We need 20 a year of a small seat that joins a satellite receiver to the top of a drone's mast. The mast is a plain aluminium rod of 4 mm. The receiver is a disc of 55 mm with a flat base, weighs 24 g and is stuck down with double-sided tape; it must lie square to the mast. Its 2.5 mm lead leaves the base 6.5 mm from the centre and runs down beside the mast; it ends in a plug for a socket of 9 x 5 mm. The receiver contains a compass, so nothing magnetic may be near it. Hard landings load it with three times its weight, in dry indoor air.

The compass rules out steel. Aluminium 6061-T6 is harmless to it, and the piece is round, so it is turned from bar with the bore square to the seat.

The seat is a flange of 34 mm and 2 mm thick. Less the slot for the lead, it gives the tape about 860 mm², ample for a load under 1 N, without covering the whole receiver.

Below it a 7 mm boss holds the mast in a socket 8 mm deep, twice the rod's diameter, so the glued joint keeps the receiver level. The bore is 4.1 mm, which leaves 0.05 mm all round for adhesive, with a chamfer to start the rod. Above the socket 4 mm of solid metal act as the stop.

The lead drops through the round end of a slot in the flange, 6.5 mm from the centre. It clears the boss by 1 mm, so the lead hangs straight down beside it. The lead's plug, about 9 x 5 mm, can't pass a closed hole of 4 mm, which is some 6 mm too narrow for its 10.3 mm across the corners. So the slot, 4 mm wide and milled after turning, runs out to the flange's rim, and the lead slips in from the side before the receiver is stuck down.

The part in CadQuery (millimetres):

```python
"""Mast head."""

import cadquery as cq

EDGE = 0.3
MAST_D = 4
HEAD_D = 34
HEAD_T = 2
HEAD_BOSS_D = 7
HEAD_H = 12
HEAD_SOCKET = 8
HEAD_LEAD_R = 6.5
HEAD_BORE, HEAD_LEAD_W = MAST_D + 0.1, 4


def make_mast_head():
    socket = HEAD_BORE / 2
    head = (
        cq.Workplane("XZ")
        .polyline([
            (socket, EDGE),
            (socket + EDGE, 0),
            (HEAD_BOSS_D / 2 - EDGE, 0),
            (HEAD_BOSS_D / 2, EDGE),
            (HEAD_BOSS_D / 2, HEAD_H - HEAD_T),
            (HEAD_D / 2, HEAD_H - HEAD_T),
            (HEAD_D / 2, HEAD_H),
            (0, HEAD_H),
            (0, HEAD_SOCKET),
            (socket, HEAD_SOCKET),
        ])
        .close()
        .revolve(360, (0, 0), (0, 1))
    )
    # open to the rim, for the receiver's lead, whose plug can't pass a hole
    slot = (
        cq.Workplane("XY")
        .center(HEAD_D / 2, 0)
        .slot2D(2 * (HEAD_D / 2 - HEAD_LEAD_R) + HEAD_LEAD_W, HEAD_LEAD_W)
        .extrude(2 * HEAD_H)
    )
    return head.cut(slot)


result = make_mast_head()
```
